Design the hand lever for the platter lock on our rotary table. It screws into the head of a clamp screw and swings 50° between locked and released, several times a day. The operator pulls with 150 N at the middle of the knob, 103 mm from the screw's axis.

That axis is the datum. The head is 26 mm across and has an M10 hole, 14 mm deep from its surface. The knob is bought: M8 thread 14 mm deep, 27 mm long, beginning at 90 mm. When released, the lever lies against an 8 mm pin. The pin's centre is 17.9 mm along the lever and 9 mm to the side of its centre line.

Neither end may work loose by itself. It is out in the coolant and gets knocked by workpieces. 600 a year.

Bending at the head decides this lever. There the moment is 150 × (103 - 13) = 13,500 N mm. The M10 thread's core, 8.16 mm across, sees 13,500 / 53.3 = 253 N/mm². A plain 8 mm rod with an M8 root would see about 510, so the root is thicker than the rest. I choose 42CrMo4 for the margin it leaves when the lever is knocked.

The rod stays 10 mm thick to 30 mm from the axis. That covers the rest pin, whose position suits a 5 mm radius. From 30 to 50 mm it tapers to 8 mm, where the moment has fallen and the stress is 150 × 53 / 50.3 = 158 N/mm².

Both threads are 12 mm long, shorter than their 14 mm holes. Head and knob therefore jam on the thread run-outs instead of bottoming, which keeps them tight.

The lever is 101 mm long and is turned from bar.

The model, in build123d:

```python
"""Clamp lever."""

from build123d import *

EDGE = 0.5
LEVER_D = 8
LEVER_END = 102
LEVER_ROOT_D, LEVER_ROOT, LEVER_TAPER = 10, 1, (30, 50)


def stepped(start, *steps, bore=False):
    """The outline (r, z) of steps (diameter, end[, chamfer]), with every standing edge broken."""
    way, points = -1 if bore else 1, []
    for k, (d, end, *own) in enumerate(steps):
        r, c = d / 2, own[0] if own else EDGE
        first = c and (k == 0 or way * (d - steps[k - 1][0]) > 2 * c)
        last = c and (k == len(steps) - 1 or way * (d - steps[k + 1][0]) > 2 * c)
        points += [(r - way * c, start), (r, start + c)] if first else [(r, start)]
        points += [(r, end - c), (r - way * c, end)] if last else [(r, end)]
        start = end
    return points


def section(outside, inside=None):
    """The half section between two outlines (r, z), ready to revolve."""
    inside = inside or [(0, outside[0][1]), (0, outside[-1][1])]
    return Face(Wire.make_polygon([(r, 0, z) for r, z in outside + inside[::-1]]))


LEVER = [*stepped(LEVER_ROOT, (LEVER_ROOT_D, LEVER_END, 1))[:2], (LEVER_ROOT_D / 2, LEVER_TAPER[0]), (LEVER_D / 2, LEVER_TAPER[1]), *stepped(LEVER_ROOT, (LEVER_D, LEVER_END, 0.8))[2:]]

with BuildPart() as lever:
    revolve(section(LEVER))

result = lever.part
```
